A small gripper hangs out in front of a camera stand, and this part bridges the gap. Datum: x = 0 is level with the hand's axis, and y = 0 is the line through the stand's screw. The stand's upright face is at x = 139 mm.

- Underneath lies the palm plate, held by M3 screws at (18.8, 16.2) and (−18.8, −10.2).
- Finger roots stand up through the palm beside the part. Their nearest lobes are 14.6 mm across, at (29.6, 24.5), (24.4, −24.2), (−33.4, 17.8) and (−35.8, −4.6).
- A stiffening rib is cemented below along y = 0, from x = 33 to 139. Its two tabs, 12 mm long and 5.5 mm high, are centred at x = 55 and 110.
- An upright plate is cemented on top, from x = 133 to 139, with one tab 12 mm wide and 5.5 mm long.
- Both are 6 mm thick, give or take 8%.
- Hand and payload weigh 2.6 N. Users look down through the part.
- 10 a year.

Looking through it settles the material: clear cast acrylic, 6 mm, laser-cut, with the two screw holes drilled.

The finger roots set the width. At 32 mm the edges pass the lobes by 0.9 and 1.2 mm, and all the width that fits helps stiffness. The length runs from x = −25, just past the far screw, to the stand's face at 139.

One screw lies 0.2 mm outside the edge. Rather than widen the whole strip into a finger root, I add a round ear of 5 mm radius there, which leaves 3.3 mm round the 3.4 mm hole.

The tab slots are 12.3 mm long, since two cut edges need little play, but 6.5 mm wide, because the sheet's thickness varies by up to 0.5 mm. The end plate's slot is open at the end, so that plate and beam finish flush against the stand. At the rib's near end the bare strip sees 2.6 N × 33 mm on 192 mm³, under 0.5 MPa.

The model, in OpenSCAD:

```openscad
// Beam.

$fn = 96;

SHEET = 6;  // palm, beam, rib and end plate are cut from one cast acrylic sheet
BEAM_ANGLE = 36;
BEAM_SHIFT = -3;  // centres the beam in the gap between the right and the rear finger
BEAM_START = -25;
BEAM_END = 139;
BEAM_W = 32;
CORNER_R = 1.5;
SCREW_CIRCLE_R = 23;
SCREW_ANGLE = 71;  // two screws, opposite each other about the palm's axis
EAR_R = 5;  // the beam widens round the rear screw
SCREW_HOLE_D = 3.4;  // clearance for M3
TAB_L = 12;  // tabs set rib and end plate on the beam while the cement cures
TAB_SPOTS = [55, 110];
TAB_PLAY = 0.3;  // between two cut edges
SHEET_PLAY = 0.5;  // across the sheet, whose thickness varies by 8%
BEAM_HOLES = [
    for (a = [0, 180])
        let (angle = SCREW_ANGLE + a - BEAM_ANGLE)
            [SCREW_CIRCLE_R * cos(angle), SCREW_CIRCLE_R * sin(angle) - BEAM_SHIFT]
];
eps = 0.01;

module beam_outline() {
    difference() {
        // rounds the inner corners between ear and beam
        offset(r = -CORNER_R) offset(delta = CORNER_R) {
            offset(r = CORNER_R)
                translate([BEAM_START + CORNER_R, -BEAM_W / 2 + CORNER_R])
                    square([BEAM_END - BEAM_START - 2 * CORNER_R, BEAM_W - 2 * CORNER_R]);
            translate(BEAM_HOLES[0])
                circle(r = EAR_R);
        }
        for (x = TAB_SPOTS)
            translate([x, 0])
                square([TAB_L + TAB_PLAY, SHEET + SHEET_PLAY], center = true);
        translate([BEAM_END, 0])
            square([2 * (SHEET + SHEET_PLAY), TAB_L + TAB_PLAY], center = true);
    }
}

module beam() {
    difference() {
        linear_extrude(height = SHEET)
            beam_outline();
        for (at = BEAM_HOLES)
            translate([at[0], at[1], -eps])
                cylinder(d = SCREW_HOLE_D, h = SHEET + 2 * eps);
    }
}

beam();
```
